- Holds a grooved ball roller under a carriage and clamps the adjuster that sets its position.
- Heights count up from the underside of the roller's inner ring.
- Inner ring: 5 mm bore, 8.6 mm outside, 0 to 8.25 mm, bore edges chamfered 0.3 mm.
- Washer: 5.05 mm bore, 8.25 to 9.25 mm.
- Body floor with a 6.7 mm hole: 9.25 to 13.25 mm.
- Adjuster with an M5 through thread: 13.25 to 20.25 mm. Nothing may stand above it.
- Screw heads in the rail pass 2.75 mm below the ring.
- It goes in from below. On the machine, a key reaches it only from above, through the adjuster.
- Tightened to 3 N·m; side load from the roller up to 150 N.
- 20,000 a year.

The key can only come from above, so the hexagon socket is in the threaded tip: 2.5 mm across flats and 3 mm deep. That leaves little wall inside an M5 thread, hence bolt steel hardened to class 10.9.

At 20,000 a year it is cold headed with its socket, the thread is rolled, and the journal is ground after hardening.

The head is 9 mm across, enough to cover the ring, and only 2.2 mm high, which leaves 0.55 mm above the rail's screws. A 4.98 mm journal, 7 mm long, centres the ring. The 0.2 mm fillet under the head fits inside the ring's chamfer.

The thread starts at 8.4 mm, just past the ring, so no thread bears in its bore. The shank is 20 mm long and ends 0.25 mm below the top of the adjuster, with about 6 mm of thread engaged.

CAD program (build123d, mm):

```python
"""Adjustable axle, drawn upside down: z = 0 is the head's face against the underside of the ring, and the thread points to -Z."""

from build123d import *

AXLE_M = 5
PITCH = {2.5: 0.45, 5: 0.8, 6: 1}
AXLE_L, JOURNAL_D, JOURNAL_L, STEP_L, TIP_CHAMFER = 20, 4.98, 7, 0.6, 0.5
BLANK_D, THREAD_FROM = AXLE_M - 0.65 * PITCH[AXLE_M], JOURNAL_L + STEP_L + PITCH[AXLE_M]  # of the rolled thread
HEAD_D = 9
HEAD_H = 2.2
HEAD_FILLET = 1
ROOT_R = 0.2
TIP_KEY, TIP_KEY_DEPTH = 2.5, 3


def socket(key, depth):
    """The room of a hexagon socket below z = 0."""
    with BuildPart(mode=Mode.PRIVATE) as room:
        with BuildSketch():
            RegularPolygon(key / 2, 6, major_radius=False)
        extrude(amount=-depth)
    return room.part


socket_at = Pos(Z=-AXLE_L) * Rot(X=180)
key = TIP_KEY
depth = TIP_KEY_DEPTH

with BuildPart() as screw:
    with BuildSketch(Plane.XZ):
        Polygon((0, HEAD_H), (HEAD_D / 2, HEAD_H), (HEAD_D / 2, 0), (JOURNAL_D / 2, 0), (JOURNAL_D / 2, -JOURNAL_L),
                (BLANK_D / 2, -JOURNAL_L - STEP_L), (BLANK_D / 2, -THREAD_FROM), (AXLE_M / 2, -THREAD_FROM),
                (AXLE_M / 2, -AXLE_L), (0, -AXLE_L), align=None)
        fillet(vertices().sort_by_distance((JOURNAL_D / 2, 0, 0))[0], ROOT_R)
    revolve(axis=Axis.Z)
    fillet(screw.edges().sort_by(Axis.Z)[-1], HEAD_FILLET)
    chamfer(screw.edges().sort_by(Axis.Z)[0], TIP_CHAMFER)
    with Locations(socket_at):
        add(socket(key, depth), mode=Mode.SUBTRACT)

result = screw.part
```
